Guests' drinks travel in the lower compartment of a delivery robot. A loose tray has to cover its floor, catch what leaks and come out for washing.

- The compartment is 280 wide at a plane 369 ahead of its back wall. Each side wall closes in by 1 degree toward the back.
- Its floor rises 1 degree toward the back. The corner between floor and sides has a radius of 14 at that plane and 7.6 at the back.
- A door arm passes through a notch 390 ahead of the back wall; the tray must end before it.
- It holds at least half a litre with the robot level.
- Goods of 10 kg stand on it, and the compartment's floor supports it.
- At most 25 high, so that goods still pass the opening.
- Hot water and detergent; 3,000 a year.

Washing decides the material: polypropylene stands hot water and detergent and needs no paint. The goods' weight goes straight into the floor beneath, so a moulded wall of 2 mm is enough.

In plan the tray follows the tapering side walls with about 1 mm of play each side, and it is 387 long, short of the notch. It covers the floor from wall to wall, so little can run past it. The bottom edge is rounded by 13. The floor's own corners are about 14 or tighter, and the play at the sides makes up the difference, so the tray sits flat and doesn't ride up on them.

The rim is 16 high. Because the floor slopes, liquid stands 14 deep at the front and about 7 at the back when it reaches the brim. Over some 268 × 383 that makes about 1 litre. The sides lean 2 degrees for the mould, and no lip hinders wiping.

The model, in build123d:

```python
"""Spill tray. Covers the lower bay's floor from wall to wall, holds a litre, and slides out to be washed.
The liner is the compartment's lining. Its floor is z = 0 and its back wall is at y = -164; y runs to the front."""

import math
from build123d import *

LINER = (280, 456)
LINER_DRAFT = 1
FLANGE_Y = 205
SPILL_Y, SPILL_H, SPILL_R, SPILL_WALL = (-163, 225), 16, 13, 2


def slope(angle):
    return math.tan(math.radians(angle))


def level(z):
    return Plane.XY.offset(z)


def liner_half(y):
    return LINER[0] / 2 - (FLANGE_Y - y) * slope(LINER_DRAFT)


def liner_insert(ends, radius, *sections):
    """A block that follows the liner's side walls between two values of y; sections: a height, and the inset there."""
    with BuildPart() as block:
        for z, less in sections:
            with BuildSketch(level(z)) as outline:
                right = [(liner_half(y) - 0.5 - less, y + way * less) for y, way in zip(ends, (1, -1))]
                Polygon(*right, *[(-x, y) for x, y in right[::-1]], align=None)
                fillet(outline.vertices(), radius - less)
        loft(ruled=True)
    return block.part


def spill_block(depth):
    with BuildPart() as block:
        add(liner_insert(SPILL_Y, SPILL_R + 5, *[(z, 0.5 + depth + (SPILL_H - z) * slope(2)) for z in (depth, SPILL_H + depth)]))
        fillet(block.faces().sort_by(Axis.Z)[0].edges(), SPILL_R - depth)
    return block.part


with BuildPart() as tray:
    add(spill_block(0))
    add(spill_block(SPILL_WALL), mode=Mode.SUBTRACT)

result = tray.part
```
